Where a robot's welding harness climbs over the elbow casing, its cloth sleeve would rub on the casting. Something must carry it over the edge.

Datum: the rear of two M8 threads in a flat land on the casing's roof; x forward, y toward the harness's side, z up.
- Threads at (0, 0) and (30, 0), 16 mm deep. The land ends at y = 12, and the roof falls away beyond it.
- The casing's side bulges downward: beside the threads it reaches y = 100 at z = −39, and y = 112 at its widest, near z = −109.
- The sleeve is 72 mm in diameter. Its centre passes near (−18, 112, 34) and then (16, 37, 46).
- Other brackets begin at z = −55.
- The harness may press with 100 N at the outer edge.
- No edge may cut the sleeve.
- 1,500 a year.

The sleeve comes up the side and turns inward over the roof, so the support is a flat arm with its outer end folded down. The sleeve then rides on the outside of the bend, which has an 8 mm radius, and not on the arm's cut end. The arm's rear side edge also lies under the sleeve, and if left square could cut it. So all edges of the outline on the sleeve's side have a radius of 2 mm, put on while the blank is flat. The two holes keep their square edges, for the screws' heads to bear on. The folded leg ends 39 mm below the roof, above the other brackets, and stays 3 mm clear of the casing's side, at its lower rear corner.

The arm is 56 mm wide and stands out 95 mm beyond the land. In 4 mm sheet, less the rounded edges, 100 N at its end gives 100 x 95 / 146 mm³ = 65 MPa, far below the yield of S355.

Two 9 mm holes take the M8 screws. A blank with one fold needs only laser cutting, edge rounding and a press brake. It is coated black.

CAD program (build123d, mm):

```python
"""Harness support, drawn upside down: x and y run as in the brief, z runs down, and the brief's datum is at (120, 8, 4). CASING_ROOF keeps the casing's own axes, with y the other way and z up."""

import math
from typing import NamedTuple
from build123d import *

Z = Vector(0, 0, 1)
CLEARANCE = {3: 3.4, 4: 4.5, 5: 5.5, 6: 6.6, 8: 9, 10: 11, 12: 13.5, 16: 17.5, 20: 22}


class Holes(NamedTuple):
    """Like holes in a face that looks along up. kind: drill, tap or ream. sink: a counterbore (d, depth) or countersink (d,). beyond: how much further the drill goes."""
    spots: list
    up: Vector
    d: float
    depth: float
    kind: str = "drill"
    through: bool = True
    sink: tuple = ()
    beyond: float = 0


class Flat(NamedTuple):
    """A face that is milled right across."""
    at: tuple
    up: Vector
    size: tuple
    height: float


class Wing(NamedTuple):
    """A leg folded up square from the edge a to b of a sheet; holes are (along the edge, beyond the bend, d)."""
    a: tuple
    b: tuple
    length: float
    holes: tuple = ()


def polar(r, angle):
    return r * math.cos(math.radians(angle)), r * math.sin(math.radians(angle))


def tapped(spots, up, d, depth, through=False):
    return Holes(spots, up, d, depth, "tap", through)


def outline(corners):
    """A sketch through corners (x, y), (x, y, radius), or (x, y, "arc") for a point that an arc passes through."""
    marks = []
    for before, corner, after in zip([corners[-1], *corners], corners, [*corners[1:], corners[0]]):
        here, r = Vector(corner[:2]), corner[2] if len(corner) > 2 else 0
        if r and r != "arc":
            a, b = (Vector(before[:2]) - here).normalized(), (Vector(after[:2]) - here).normalized()
            half = math.radians(a.get_angle(b)) / 2
            marks += [(here + a * r / math.tan(half), False), (here + (a + b).normalized() * (r / math.sin(half) - r), True), (here + b * r / math.tan(half), False)]
        else:
            marks.append((here, r == "arc"))
    edges = [Edge.make_three_point_arc(a, b, c) if bowed else Edge.make_line(a, b)
             for (a, skip), (b, bowed), (c, _) in zip(marks, marks[1:] + marks[:1], marks[2:] + marks[:2]) if not skip and (b - a).length > 1e-6]
    anticlockwise = sum(a.cross(b).Z for (a, _), (b, _) in zip(marks, marks[1:] + marks[:1])) > 0
    return Face(Wire(edges)) if anticlockwise else outline(corners[::-1])


def blank(corners, holes=(), windows=()):
    """A flat with round holes (x, y, d) and windows."""
    with BuildSketch() as sketch:
        add(outline(corners))
        for x, y, d in holes:
            with Locations((x, y)):
                Circle(d / 2, mode=Mode.SUBTRACT)
        for window in windows:
            add(outline(window), mode=Mode.SUBTRACT)
    return sketch.sketch.face()


def wing_blank(wing):
    width = math.dist(wing.a, wing.b)
    return blank([(0, 0), (width, 0), (width, wing.length, 3), (0, wing.length, 3)], wing.holes)


def fold(wing, t):
    """Adds a bend of inside radius t and its leg; the sheet lies to the right of the edge."""
    along = (Vector(wing.b) - Vector(wing.a)).normalized()
    edge = Plane(wing.a, x_dir=along, z_dir=Z).location
    bend = [(0, 0), (*Vector(0, 2 * t) + Vector(polar(2 * t, -45)),), (2 * t, 2 * t), (t, 2 * t), (*Vector(0, 2 * t) + Vector(polar(t, -45)),), (0, t)]
    extrude(edge * Plane.YZ.location * outline([(*c[:2], "arc") if len(c) > 2 else c for c in bend]), math.dist(wing.a, wing.b), dir=along)
    extrude(edge * Pos(0, t, 2 * t) * Plane.XZ.location * wing_blank(wing), t, dir=Z.cross(along))


ACCESSORY_Z = 122
CASING_ROOF = [Flat((135, 30, ACCESSORY_Z), Z, (70, 110), 5), tapped([(x, y, ACCESSORY_Z) for x in (120, 150) for y in (-8, 62)], Z, 8, 16)]
SUPPORT_T, SUPPORT_WING = 4, Wing((108, 107), (164, 107), 35)  # keeps the sleeve off the casing
SUPPORT_EDGE = 2  # radius of the outline's edges on the sleeve's side, put on in the flat


def support_blank():
    return blank([(108, -4, 3), (164, -4, 3), SUPPORT_WING.b, SUPPORT_WING.a], [(x, -y, CLEARANCE[8]) for x, y, _ in CASING_ROOF[1].spots if y < 0])


with BuildPart() as piece:
    extrude(support_blank(), SUPPORT_T)
    fold(SUPPORT_WING, SUPPORT_T)
    # From the inner end's upper edge the round runs on through all tangent edges: along the arm, over the bend and round the leg
    fillet(piece.faces().sort_by(Axis.Y)[0].edges().sort_by(Axis.Z)[0], SUPPORT_EDGE)

result = piece.part
```
